When a circuit breaker opens, springs throw its main shaft round. An arm on this shaft must strike an oil damper at the end of the stroke. All positions are from the shaft's axis.

- The shaft is 30 mm steel bar and turns 36.6° on opening, up to 39.1° in all.
- The damper stands upright, its axis 36 mm to the rear. Its flat head is 20 mm across. The arm meets it 21 mm below the shaft's axis and presses it down to 26 mm.
- The push must stay within 2 mm of the damper's axis, and must never come on the head's edge.
- The damper resists with an estimated 4.2 kN, 10,000 times.
- A sloping sheet wall passes 50 mm from the axis, on the side to which the arm rises when the breaker closes.
- 2,000 are needed a year, for dry indoor use.

What matters here is where the arm touches the damper. Its end is a round nose of 10 mm radius, centred 38 mm from the shaft's axis. Over the 5 mm stroke the arm points 17° to 25° below level, and the nose's centre stays within 1.6 mm of the damper's axis.

The arm is no wider than the nose. Flanks that widened to the 48 mm hub would lean out by 22°, so at first touch they would strike the front edge of the head before the nose did. Parallel flanks rise away from it.

The plate is 12 mm S355, cut by laser, welded to the shaft and zinc plated. The nose needs no machining. Where the arm leaves the hub's 3 mm fillets it bends with 4,200 N x 14.3 mm / 800 mm³ = 75 MPa, well within S355. The hub leaves 9 mm round the shaft for the weld. The tip reaches 48 mm and passes the wall with 2 mm to spare.

The model, in build123d:

```python
"""Damper crank."""

import math
from functools import cache
from build123d import *

def polar(centre, radius, angle):
    return Vector(centre) + Vector(radius, 0).rotate(Axis.Z, angle)


def heading(start, end):
    return math.degrees(math.atan2(end.Y - start.Y, end.X - start.X))


ZERO = Vector(0, 0)
MAIN_D = 30
CRANK_T = 12
HUB_R = 22
DAMPER_CRANK_R = 38
DAMPER_NOSE = 10


def taper(start, r0, end, r1):
    """Two round ends and the tangents between them."""
    start, end = Vector(start), Vector(end)
    way, flank = heading(start, end), math.degrees(math.acos((r0 - r1) / (end - start).length))
    with BuildSketch() as sketch:
        with BuildLine():
            first = ThreePointArc(*(polar(start, r0, way + a) for a in (flank, 180, -flank)))
            second = ThreePointArc(*(polar(end, r1, way + a) for a in (-flank, 0, flank)))
            Line(first @ 1, second @ 0)
            Line(second @ 1, first @ 0)
        make_face()
    return sketch.sketch


def inside_corners(sketch):
    """The corners of an outline in which a mill leaves its radius."""
    face = sketch.faces()[0]
    edges = face.outer_wire().order_edges()
    places = [b @ 0 for a, b in zip(edges, edges[1:] + edges[:1]) if (b % 0 - a % 1).length > 0.01 and not face.is_inside(b @ 0 + (b % 0 - a % 1).normalized() / 20)]
    return [face.vertices().sort_by_distance(place)[0] for place in places]


@cache
def make_damper_crank():
    """The arm is no wider than its nose, so only the nose meets the damper."""
    with BuildPart() as crank:
        with BuildSketch() as side:
            Circle(HUB_R + 2)
            add(taper(ZERO, DAMPER_NOSE, (DAMPER_CRANK_R, 0), DAMPER_NOSE))
            fillet(inside_corners(side), 3)
            Circle((MAIN_D + 0.1) / 2, mode=Mode.SUBTRACT)
        extrude(amount=CRANK_T)
    return crank.part


result = make_damper_crank()
```
